Inside the robot's wrist, a short shaft on the bend axis brings the flange drive in from a belt and hands it to a mitre gear. It runs at up to 6,000 rpm and carries 0.46 N m at peak.

All positions are distances along the bend axis from the wrist centre. The mitre gear's hub ends at 20 mm; a 2 mm spacer parts it from the first bearing. The bearings are 8 × 16 × 5 mm, at 22 to 27 mm and 38 to 43 mm, with inner rings about 10.5 mm outside. A 3.5 mm spacer follows, then the pulley from 46.5 to 54.5 mm. Gear and pulley have 8 mm bores and 2 mm keys, each 8 mm long, and in each a set screw bears on the key. The inside of a cover lies at 57 mm.

The gears run in grease. We build 300 a year.

The torque is small, so fits and positions govern this shaft rather than strength. Even counting only the 6.8 mm left beside a keyway, 0.46 N m gives 7.5 MPa. C45 bar, turned and left without heat treatment, is ample.

It runs from 9 to 54.5 mm. A collar 10 mm across and 11 mm long fills the space between the bearings. It bears on the inner rings only, and stops both bearings and, through the spacers, gear and pulley from moving inward. Outward, the set screws hold gear and pulley, and bonding holds the bearings. The collar stands only 1 mm above the journals, so little bar is cut away.

Both ends are 7.98 mm, so bearings, spacers and wheels slide on from either side. That avoids pressing small bearings, which can be bonded instead.

A keyway 1.2 mm deep is milled at each end: 11 mm long for the gear, 8 mm for the pulley. Both are open at the shaft's end. They are cut 0.015 mm under 2 mm wide, so the keys stay put during assembly.

The part in FreeCAD (millimetres):

```python
"""Cross shaft."""

import FreeCAD as App
import Part
from FreeCAD import Vector

LEAD_IN = 0.5  # chamfer of every bore and spigot
PLAY = 0.02  # off a spigot that centres
PRESS = 0.015  # a keyway is so much narrower than its key
KEYWAY = {14: (5, 3, 2.3), 8: (2, 1.2, 1)}  # DIN 6885, by shaft: width, depth in the shaft, depth in the hub

BELT_WIDTH = 6
PULLEY_FLANGE = 0.5  # its thickness, and its room from the belt
PULLEY_LENGTH = BELT_WIDTH + 4 * PULLEY_FLANGE
MITRE_BACK = 20

HUB_THICK = 3
HUB_SEAL = (28, 38, 5)  # shaft, outside, width
HUB_BEARING = (25, 37, 7)
HUB_FACE = 7  # the link's side lies so far down
HUB_SHOULDER = HUB_FACE + HUB_SEAL[2] + 1
HUB_END = HUB_SHOULDER + HUB_BEARING[2]

CROSS_BEARING = (8, 16, 5)
FORE_SEAT_Y = 42
FORE_BELT_Y = 50.5
CROSS_SHAFT = (9, FORE_BELT_Y + 4, 10)  # its ends along z, from the wrist centre, and its collar's diameter
CROSS_BEARINGS_Y = (FORE_SEAT_Y - HUB_END, FORE_SEAT_Y + HUB_THICK - 2 - CROSS_BEARING[2])


def turned(points):
    """The solid that a profile (r, z) sweeps about z."""
    corners = [Vector(r, 0, z) for r, z in points]
    face = Part.Face(Part.makePolygon(corners + corners[:1]))
    return face.revolve(Vector(0, 0, 0), Vector(0, 0, 1), 360)


def lathe_profile(outside):
    """Profile (r, z) from steps (diameter, z from, z to) in rising z; every proud edge has a lead-in."""
    points = [p for d, low, high in outside for p in ((d / 2, low), (d / 2, high))]
    points += [(0, outside[-1][2]), (0, outside[0][1])]
    profile = []
    for a, p, b in zip(points[-1:] + points, points, points[1:] + points[:1]):
        p = Vector(p[0], p[1], 0)
        back = Vector(a[0], a[1], 0) - p
        ahead = Vector(b[0], b[1], 0) - p
        lead = min(LEAD_IN, 0.3 * back.Length, 0.3 * ahead.Length)
        proud = p.x > 0 and ahead.cross(back).z > 0 and lead > 0.1
        corners = [p + back * (lead / back.Length), p + ahead * (lead / ahead.Length)] if proud else [p]
        profile += [(round(q.x, 3), round(q.y, 3)) for q in corners]
    return profile


CROSS_COLLAR = (CROSS_BEARINGS_Y[0] + CROSS_BEARING[2], CROSS_BEARINGS_Y[1])
CROSS_PROFILE = lathe_profile([
    (CROSS_BEARING[0] - PLAY, CROSS_SHAFT[0], CROSS_COLLAR[0]),
    (CROSS_SHAFT[2], *CROSS_COLLAR),
    (CROSS_BEARING[0] - PLAY, CROSS_COLLAR[1], CROSS_SHAFT[1]),
])
CROSS_KEYWAYS = [(MITRE_BACK, CROSS_SHAFT[0]), (CROSS_SHAFT[1] - PULLEY_LENGTH, CROSS_SHAFT[1])]


def shaft_keyway(d, root, middle):
    """A round-ended keyway on the side x of a shaft, from z = root; it is open where its middle is the shaft's end."""
    width, depth, _ = KEYWAY[d]
    x = d / 2 - depth
    r = (width - PRESS) / 2
    half = abs(middle - root)
    low, high = middle - half + r, middle + half - r
    slot = Part.Wire([
        Part.LineSegment(Vector(x, r, low), Vector(x, r, high)).toShape(),
        Part.Arc(Vector(x, r, high), Vector(x, 0, high + r), Vector(x, -r, high)).toShape(),
        Part.LineSegment(Vector(x, -r, high), Vector(x, -r, low)).toShape(),
        Part.Arc(Vector(x, -r, low), Vector(x, 0, low - r), Vector(x, r, low)).toShape(),
    ])
    return Part.Face(slot).extrude(Vector(depth + 1, 0, 0))


shaft = turned(CROSS_PROFILE)
for root, end in CROSS_KEYWAYS:
    shaft = shaft.cut(shaft_keyway(CROSS_BEARING[0], root, end))

result = shaft
Part.show(result)
```
